An overload switch stands behind the mast on a small welded bracket. Your piece joins that bracket to the mast and must come off with it for service.

Zero is the piece's centre on the mast's rear face, which is flat for 80 mm across. Two M5 threads in the mast lie level with it, 32 mm to each side.

Behind the piece, a shelf 48 mm wide and 8 mm thick meets it, with its underside 30 mm below centre. An upright stay 8 mm thick meets it in the middle, with its top 46 mm above centre.

The switch reaches 150 mm behind the mast and may be knocked with 200 N. It works within about a millimetre, so the joint must not rock. Outdoors; 150 a year.

A switch that works within a millimetre wants a broad, stiff footing. I use a flat 6 mm S355 plate, 84 x 104 mm, with the shelf and stay welded to its rear.

Its height gives the screws leverage. A 200 N knock at 150 mm makes 30 N m. Taken about the lower edge, 52 mm below the screws, that is 0.58 kN shared by two M5 screws. The upper edge stands 6 mm beyond the stay, which leaves room for its weld.

The 5.5 mm holes match the mast's threads. At 32 mm from the middle, an 8.5 mm screw head clears the shelf's side by nearly 4 mm, so a key goes straight in. Corners are rounded to 6 mm, and the bracket is powder coated after welding.

CAD program (build123d, mm):

```python
"""Bracket foot."""

from math import acos, sin, tan
from build123d import *

BRACKET_BOLT_Y = 32
LOW = (Align.CENTER, Align.CENTER, Align.MIN)
CUT = Mode.SUBTRACT


def rounded_path(points, closed):
    """Lines and arcs through corners (x, y) or (x, y, radius)."""
    spots, runs = [Vector(*p[:2]) for p in points], []
    for k, (p, here) in enumerate(zip(points, spots)):
        if len(p) < 3 or not p[2]:
            runs.append([here])
            continue
        a, b = (spots[k - 1] - here).normalized(), (spots[(k + 1) % len(spots)] - here).normalized()
        half = acos(a.dot(b)) / 2
        runs.append([here + a * (p[2] / tan(half)), here + (a + b).normalized() * (p[2] / sin(half) - p[2]), here + b * (p[2] / tan(half))])
    edges = []
    for k, run in enumerate(runs):
        if len(run) == 3:
            edges.append(Edge.make_three_point_arc(*run))
        following = runs[(k + 1) % len(runs)][0]
        if (closed or k + 1 < len(runs)) and (following - run[-1]).length > 1e-6:
            edges.append(Edge.make_line(run[-1], following))
    return Wire(edges)


def outline(points, plane=Plane.XY):
    """A face inside corners (x, y) or (x, y, radius), looking along the plane's normal."""
    turning = sum(a[0] * b[1] - a[1] * b[0] for a, b in zip(points, points[1:] + points[:1]))
    return plane.location * Face(rounded_path(points if turning > 0 else points[::-1], True))


def oblong(x0, x1, y0, y1, r=0):
    return [(x0, y0, r), (x1, y0, r), (x1, y1, r), (x0, y1, r)]


def plate(points, thick, at=0, plane=Plane.XY, mode=Mode.ADD):
    extrude(outline(points, plane.offset(at)), thick, mode=mode)


def rounds(d, points, z0, z1, plane=Plane.XY, mode=Mode.ADD):
    with Locations(*[plane.location * Pos(x, y, z0) for x, y in points]):
        Cylinder(d / 2, z1 - z0, align=LOW, mode=mode)


def holes(d, points=((0, 0),), z0=-1500, z1=1500, plane=Plane.XY):
    rounds(d, points, z0, z1, plane, CUT)


with BuildPart() as p:
    plate(oblong(-42, 42, -52, 52, 6), 6)
    holes(5.5, [(s * BRACKET_BOLT_Y, 0) for s in (-1, 1)])

result = p.part
```
